Under a drone's motor controller, a board about 36 mm square, four steel press nuts stand 2 mm high on the plate below, 7 mm across and centred at (±8.9, ±8) from the board's middle. This part keeps the board's solder joints from touching them. Four upright M3 screws on a 30.5 mm square pass through it, each with a nut 5.5 mm across flats and 2.4 mm high already run down to the same plate. It must drop on and lift off by hand; 500 a year.

The screws' own nuts make a ready ledge, 0.4 mm above the press nuts. The holes are 4.5 mm: loose over an M3 thread, yet smaller than the 5.5 mm nut, so the sheet rests there without any fastening.

PET film insulates, and at 0.5 mm it is stiff enough to lie flat across the nuts while taking little height from the board stack. A laser cuts it with no tool to pay for.

A 40 mm square reaches 2 mm past the board on every side. Its corners alone would leave a narrow ring of film around each hole, so I add round ears of 6 mm radius there. They leave 3.75 mm of film outside the hole, and 3 mm fillets blend them into the sides.

The model, in CadQuery:

```python
"""Insulating sheet."""

import math

import cadquery as cq

STACK = 30.5
SHEET_W, SHEET_T, SHEET_EAR, SHEET_BLEND, SHEET_HOLE = 40, 0.5, 6, 3, 4.5

half = SHEET_W / 2
# where the round ears meet the straight sides
joint = STACK / 2 - math.sqrt(SHEET_EAR**2 - (half - STACK / 2) ** 2)
# the outermost point of an ear, on the diagonal
tip = STACK / 2 + SHEET_EAR / math.sqrt(2)

sheet = (
    cq.Workplane("XY")
    .moveTo(-joint, half)
    .lineTo(joint, half)
    .threePointArc((tip, tip), (half, joint))
    .lineTo(half, -joint)
    .threePointArc((tip, -tip), (joint, -half))
    .lineTo(-joint, -half)
    .threePointArc((-tip, -tip), (-half, -joint))
    .lineTo(-half, joint)
    .threePointArc((-tip, tip), (-joint, half))
    .close()
    .extrude(SHEET_T)
    .edges("|Z")
    .fillet(SHEET_BLEND)
    .faces(">Z")
    .workplane(origin=(0, 0, SHEET_T))
    .rarray(STACK, STACK, 2, 2)
    .hole(SHEET_HOLE)
)

result = sheet
```
